This part joins a small cart's wheel rim to its hub. The hub has a 50 mm pilot and four M10 studs on a 90 mm circle, with nuts that have 90° cones. The rim comes in two halves, to be welded one on each side of the part at the wheel's centre plane, with flat flanges from 97 mm radius out to the well at about 110 mm. That plane lies 30 mm outboard of the hub's face. The tyre's radius is 254 mm; it brings 1,100 N upward, 660 N sideways at the ground in a skid turn, and 233 N m of drive. It is used in wet soil, and 1,200 are needed a year.

The sideways push is the main load: 660 N × 254 mm = 168 N m, and the 30 mm offset adds 33 N m. A flat sheet would flex under that, so the disc is a pressed dish in 3 mm S355.

It lies flat on the hub out to about 57 mm radius, rises as a cone at about 42°, and ends in a flat ring of 109 mm radius between the rim flanges. The cone makes up the offset and stiffens the disc.

The 50.5 mm bore centres on the pilot. The four 11 mm stud holes have 90° seats 2 mm deep, so the nuts pull the wheel true. At the worst stud the moment gives 201 N m / 90 mm = 2.2 kN. Eight 22 mm holes pierce the cone.

The part in CadQuery (millimetres):

```python
"""Wheel disc."""

import math
import cadquery as cq

DISC_OFFSET = 30
CLEAR = {3: 3.4, 4: 4.5, 5: 5.5, 6: 6.6, 8: 9, 10: 11}
DISC_T = 3
DISC_R, PILOT_D, STUD_CIRCLE, STUDS = 109, 50, 90, 4
NUT_SEAT = 2  # depth of the 90 degree seats for the wheel nuts
DISC = [(PILOT_D / 2 + 0.25, DISC_T - DISC_OFFSET), (60, DISC_T - DISC_OFFSET), (92, DISC_T / 2), (DISC_R, DISC_T / 2)]
VENT_R, VENT_D = 77, 22
DISC_SLOPE = math.atan2(DISC[2][1] - DISC[1][1], DISC[2][0] - DISC[1][0])

# the underside's bends lie further out, so that the sheet is equally thick on the slope
SHIFT = DISC_T * math.tan(DISC_SLOPE / 2)
UNDERSIDE = [
    (DISC[0][0], DISC[0][1] - DISC_T),
    (DISC[1][0] + SHIFT, DISC[1][1] - DISC_T),
    (DISC[2][0] + SHIFT, DISC[2][1] - DISC_T),
    (DISC[3][0], DISC[3][1] - DISC_T),
]


def bend(body, radii, r):
    """Round the circular edges that have the given radii."""
    return (
        body.edges("%CIRCLE")
        .filter(lambda e: any(abs(e.radius() - edge_r) < 1e-3 for edge_r in radii))
        .fillet(r)
    )


wheel = (
    cq.Workplane("XZ")
    .polyline(DISC + UNDERSIDE[::-1])
    .close()
    .revolve(360, (0, 0, 0), (0, 1, 0))
)
wheel = bend(wheel, (DISC[1][0], UNDERSIDE[2][0]), 9)  # inside of the bends
wheel = bend(wheel, (UNDERSIDE[1][0], DISC[2][0]), 12)  # outside of the bends

studs = (
    cq.Workplane("XY", origin=(0, 0, DISC_T - DISC_OFFSET))
    .polarArray(STUD_CIRCLE / 2, 0, 360, STUDS)
)
wheel = studs.newObject(studs.vals())
wheel = (
    bend(
        bend(
            cq.Workplane("XZ")
            .polyline(DISC + UNDERSIDE[::-1])
            .close()
            .revolve(360, (0, 0, 0), (0, 1, 0)),
            (DISC[1][0], UNDERSIDE[2][0]),
            9,
        ),
        (UNDERSIDE[1][0], DISC[2][0]),
        12,
    )
    .copyWorkplane(cq.Workplane("XY", origin=(0, 0, DISC_T - DISC_OFFSET)))
    .polarArray(STUD_CIRCLE / 2, 0, 360, STUDS)
    .cskHole(CLEAR[10], CLEAR[10] + 2 * NUT_SEAT, 90)
)

# vents, square to the slope
rise = math.tan(DISC_SLOPE)
vent = (
    cq.Workplane(
        cq.Plane(
            origin=(VENT_R - rise, 0, DISC[1][1] + (VENT_R - DISC[1][0]) * rise + 1),
            xDir=(0, 1, 0),
            normal=(rise, 0, -1),
        )
    )
    .circle(VENT_D / 2)
    .extrude(7)
)
for k in range(8):
    wheel = wheel.cut(vent.rotate((0, 0, 0), (0, 0, 1), 22.5 + 45 * k))

result = wheel
```
